Between a drone's lift motor and the nylon mount above it, a piece must spread 103 N of upward thrust and stay tight under 3.5 N·m of torque and vibration. Four M4 screws on a 30 mm circle about the motor's axis, at 45° to the boom, come down through metal spacers of 6 mm outside diameter, which pass through 6.2 mm holes in the mount and stand on this piece. Spacers and piece are bonded to the mount with structural adhesive. The mount's flat floor is 32 mm wide and reaches 42 mm inboard and 16 mm outboard of the axis. There are four motors to an aircraft and 100 aircraft a year, working from -15 to 50 °C.

Nylon creeps under a screw's clamping force, most of all when warm, and the motor would work loose. So the screws must clamp only metal: spacer, plate and motor base. The plate is aluminium 6061, 2.5 mm thick, laser-cut and deburred.

It fills the floor's 32 mm width and is 48 mm long, from 32 mm inboard to 16 mm outboard. The extra length lies inboard, toward the boom that takes the load. Less its central hole and the spacers' holes in the floor, it bears on about 1,280 mm² of nylon, where the thrust presses with 0.08 MPa on average. The motor's axis lies 8 mm outboard of the plate's middle, which about doubles the pressure at the outboard edge; that is still very little for nylon.

The four holes are 4.3 mm, for M4, and their centres are 5.4 mm from the nearest edges. Torque puts 3.5 / (4 × 0.015) = 58 N on each screw position, which friction in the clamped stack carries. The bond passes the torque on to the nylon, and holds the motor up while its rotor stands still. There is a 12 mm hole at the centre, and the corners are rounded to 5 mm.

The model, in build123d:

```python
"""Motor plate."""

import math
from functools import cache
from build123d import *

CUT = Mode.SUBTRACT
MOTOR_PCD = 30
MOTOR_PLATE = (48, 32, 2.5)
MOTOR_PLATE_X = -8
square = lambda radius: [(radius * math.cos(a), radius * math.sin(a)) for a in (math.radians(45 + 90 * k) for k in range(4))]
MOTOR_HOLES = square(MOTOR_PCD / 2)


@cache
def make_motor_plate():
    # The motor's screws clamp this plate and four spacers, metal on metal; the nylon, bonded on top, takes thrust and torque but no clamping
    length, width, thick = MOTOR_PLATE
    with BuildPart() as part:
        with BuildSketch():
            with Locations((MOTOR_PLATE_X, 0)):
                RectangleRounded(length, width, 5)
            Circle(6, mode=CUT)
            with Locations(MOTOR_HOLES):
                Circle(2.15, mode=CUT)
        extrude(amount=thick / 2, both=True)
    return part.part


result = make_motor_plate()
```
